People set the tilt of a floor mirror by hand with two of these, one on each side; that makes 400 a year. The datum is the outer face of a disc spring, as clamped, on the pivot axis. Depths run inward.

- Disc spring: 18 mm outside, 9.2 mm bore, 0.9 mm high clamped and 0.7 mm when flat. It touches the screw at the edge of its bore. With the screw far back it can drop off centre, and tightening must bring it back.
- Washer below it, at 0.9 mm: its opening is only 8.2 mm across flats.
- Shaft end at 1.9 mm: tapped M5 × 0.8, 12 mm deep, mouth countersunk to 7 mm.
- The post's face is level with the datum within 0.1 mm, with a 19 mm well round the spring. Up to 29 mm is free outside.
- Fingers give 0.3 N m, at hardest 0.7 N m, which pulls 580 N.
- It is on show, and handled daily.

It is turned from free-cutting steel 11SMnPb30 and nickel-plated, as it is handled and seen. The knob is 18 mm across, with a knurled rim 6 mm deep. A 12 mm neck, 3 mm high, bears on the spring and keeps the rim off the post.

Under the neck, a pilot 9.0 mm across centres the spring's 9.2 mm bore. It is only 0.4 mm long: with the spring flat, the washer is 0.7 mm away, and the cone below the pilot needs over 0.2 mm to narrow to the washer's 8.2 mm opening. This cone, 30 degrees to the neck's face, runs down to the undercut. On tightening, it meets a dropped spring's bore first and lifts it onto the pilot.

The shank is 12 mm long and ends 10.1 mm inside the shaft, with about 7.4 mm of full thread engaged. The undercut is 3.8 mm across, and 580 N gives 51 MPa there.

The knob's face is a dome in a hollow ring, cut with a round-nosed tool.

The model, in OpenSCAD:

```openscad
// Thumb screw. The neck bears on z = 0; the shank points down. The rim's knurl is drawn plain

$fn = 96;

THREAD_D = 5;
THREAD_L = 8;
SHANK_L = 12;
TIP_CHAMFER = 0.6;
UNDERCUT_D = 3.8;
GUIDE_D = 9;  // under the neck: the pilot for the DIN 2093 spring's bore
GUIDE_L = 0.4;
CONE_SLOPE = 30;
CONE_L = (GUIDE_D - UNDERCUT_D) / 2 * tan(CONE_SLOPE);
KNOB_D = 18;
KNOB_EDGE_R = 1;
KNOB_H = 9;
NECK_D = 12;
NECK_H = 3;
DOME_R = 6;  // the knob's face: a dome in a hollow ring
COVE_R = 2.5;
COVE_ANGLE = 33;

// Radius and height of the hollow's centre where it touches the dome, at that angle from the axis.
function cove_centre(angle) =
    let (reach = DOME_R + COVE_R)
    [reach * sin(angle), KNOB_H - DOME_R + reach * cos(angle)];

// Radius and height of the dome's surface, at that angle from the axis.
function dome_point(angle) =
    [DOME_R * sin(angle), KNOB_H - DOME_R + DOME_R * cos(angle)];

// Points of an arc, both ends included.
function arc(centre, r, start, end) =
    let (steps = ceil(abs(end - start) / 360 * $fn))
    [for (i = [0:steps])
        let (a = start + (end - start) * i / steps)
        centre + r * [cos(a), sin(a)]];

cove = cove_centre(COVE_ANGLE);
cove_rim_angle = asin((KNOB_H - cove[1]) / COVE_R);  // where the hollow meets the knob's flat
dome_steps = ceil(COVE_ANGLE / 360 * $fn);

module screw() {
    rotate_extrude()
        polygon(concat(
            [
                [0, -SHANK_L], [THREAD_D / 2 - TIP_CHAMFER, -SHANK_L],
                [THREAD_D / 2, TIP_CHAMFER - SHANK_L], [THREAD_D / 2, THREAD_L - SHANK_L],
                [UNDERCUT_D / 2, THREAD_L - SHANK_L], [UNDERCUT_D / 2, -GUIDE_L - CONE_L],
                [GUIDE_D / 2, -GUIDE_L], [GUIDE_D / 2, 0], [NECK_D / 2, 0], [NECK_D / 2, NECK_H]
            ],
            arc([KNOB_D / 2 - KNOB_EDGE_R, NECK_H + KNOB_EDGE_R], KNOB_EDGE_R, -90, 0),
            arc([KNOB_D / 2 - KNOB_EDGE_R, KNOB_H - KNOB_EDGE_R], KNOB_EDGE_R, 0, 90),
            arc(cove, COVE_R, cove_rim_angle, -90 - COVE_ANGLE),
            [for (i = [1:dome_steps]) dome_point(COVE_ANGLE * (1 - i / dome_steps))]
        ));
}

screw();
```
